Cooling air in a server must not slip through under the main board, so this strip closes the gap between board and floor. Heights count from the housing's underside: the board's lower face is at 6 mm, the floor at 1 mm, and most of the floor carries a 0.5 mm film. The gap is 178.5 mm wide between the left wall and a step in the floor. Along the air's path there are 22 mm free between a row of standoffs and a processor's backplate. The pressure across it is at most 400 Pa, at up to about 55 °C. When the board is exchanged, the strip slides 20 mm over the film with it and must then come free as the board rises by 2.5 mm. Each server takes one, 50,000 a year.

Over a gap of 4.5 mm, 400 Pa pushes with only 0.3 N, so soft foam with an adhesive back is enough. It is cut on a steel-rule die, the cheapest tool for a flat strip.

I make it 6 mm high. Above the film it is squeezed by a quarter, and beside the film, where the gap is 5 mm, still by a sixth. Once the board is raised by 2.5 mm the gap is 7 mm and the strip hangs free.

Its width of 8 mm along the air's path is more than its height, so that it doesn't roll over when the board slides, and it leaves room on both sides. The length of 176 mm stops 2.5 mm short of the full width, for easy placing; that small leak is accepted. The corners have a radius of 0.5 mm.

The part in FreeCAD (millimetres):

```python
"""Floor seal, not squeezed. z = 0 is its lower face, which lies on the film, 1.5 mm above the housing's underside."""

import FreeCAD as App
import Part
from FreeCAD import Vector

FLOOR_SEAL = (176, 8, 6)

w, l, h = FLOOR_SEAL

block = Part.makeBox(w, l, h, Vector(-w / 2, -l / 2, 0))
upright_edges = [
    e for e in block.Edges
    if abs(e.Vertexes[0].Z - e.Vertexes[1].Z) > h / 2
]
result = block.makeFillet(0.5, upright_edges)
Part.show(result)
```
